The base closes the underside of a 16 kg benchtop instrument and passes its weight to the feet. Positions are x/y in mm from the middle, y rearward; depths are below the chassis, a flat steel plate.
- The table lies 50 mm below the chassis. Four rubber feet, 10 mm high and 20 mm across, stand at ±230/±170.
- An M4 screw runs from each foot up into the chassis. Each foot carries 39 N, and the instrument is pushed about on the table.
- Air slots in the chassis begin at x ±270 and must stay open.
- Four tabs of the chassis, at y ±125, are bent down outside the base. The M4 screws through them reach in to x ±268.3, 11 mm below the chassis.
- A drain tube of 8 mm comes down at -148/-150 and ends 43 mm below the chassis.
- The main board hangs inside and needs 25 mm of depth. Its USB plug enters from the rear at x 82; allow 14 mm of width and 20 mm of depth for it.
- The base must not feed a flame from the board.
- It is wiped with 70% ethanol.
- 1,000 a year.

A tray with four load-bearing posts and a cut-out for a plug is one moulding, and 1,000 a year carries its mould. ABS V0 puts itself out if the board above it burns; its resistance to ethanol is to be tested.

The tray is 40 mm high, which fills the space between chassis and feet. Walls and floor are 3 mm. The sides lean out by 2° to leave the mould, from 532 mm wide at the floor to 535 mm at the rim, which still leaves 2.6 mm to the air slots and 1.2 mm to the screws in the tabs.

Hollow posts, 15 mm across at the foot, stand over the feet and carry the chassis. At the top each has 75 mm² of section, so 39 N gives 0.5 MPa. The screw clamps the post too: tightened to 0.3 Nm, it pulls with about 0.3 Nm / (0.2 × 4 mm) = 375 N, which adds 5 MPa. ABS yields at about 40 MPa. Crossed ribs, 16 mm high, brace them when the instrument is pushed. The ribs are 2 mm thick on the 3 mm floor, to limit sink marks.

The USB notch is open at the rim, so the mould's core forms it without a slide. An 11 mm hole leaves 1.5 mm round the drain tube.

The part in CadQuery (millimetres):

```python
"""Base. z counts up from the table; the chassis lies on the rim, at z = 50."""

import math

import cadquery as cq


def corners(length, width, x=0, y=0):
    return [(x + i * length / 2, y + j * width / 2) for i in (-1, 1) for j in (-1, 1)]


WALL = 3
RIM_Z = 50
BAY_X = -148
BASE_W = 532
BASE_D = 412
BASE_R = 28
FOOT_H = 10
FEET, POST_D = corners(460, 340), 15
DRAIN_Y = -150
DRAIN_D = 8
MAIN_AT = (130, 162)
USB_X = 48


def drafted(z, width, length, r, height, taper):
    profile = cq.Sketch().rect(width, length).vertices().fillet(r)
    return cq.Workplane(origin=(0, 0, z)).placeSketch(profile).extrude(height, taper=taper)


def cones(r1, r2, z, height, at):
    cone = cq.Solid.makeCone(r1, r2, height)
    return cq.Workplane(origin=(0, 0, z)).pushPoints(at).eachpoint(lambda loc: cone.moved(loc), True)


def usb_notch():
    depth, top = 21, 17 / 2
    bottom = top - depth * math.tan(math.radians(3))
    return (
        cq.Workplane("XZ", origin=(MAIN_AT[0] - USB_X, BASE_D / 2 + 7, RIM_Z))
        .polyline([(-top, 0), (-bottom, -depth), (bottom, -depth), (top, 0)])
        .close()
        .extrude(14)
    )


height, floor = RIM_Z - FOOT_H, FOOT_H + WALL

base = drafted(FOOT_H, BASE_W, BASE_D, BASE_R, height, -2).faces("<Z").edges().fillet(2)
base = base.cut(drafted(floor, BASE_W - 2 * WALL, BASE_D - 2 * WALL, BASE_R - WALL, height, -2))

# ribbed posts carry the chassis on the feet
for rib in ((44, 2), (2, 44)):
    base = base.union(
        cq.Workplane(origin=(0, 0, floor)).pushPoints(FEET).rect(*rib).extrude(16, taper=0.75)
    )
base = base.union(cones(POST_D / 2, POST_D / 2 - 0.5, floor, height - WALL, FEET))
base = base.cut(cones(POST_D / 2 - WALL, POST_D / 2 - WALL + 0.5, floor, height - WALL, FEET))

base = base.cut(cq.Workplane().pushPoints(FEET).circle(5 / 2).extrude(floor))
base = base.cut(cq.Workplane().center(BAY_X, DRAIN_Y).circle((DRAIN_D + 3) / 2).extrude(floor))
base = base.cut(usb_notch())

result = base
```
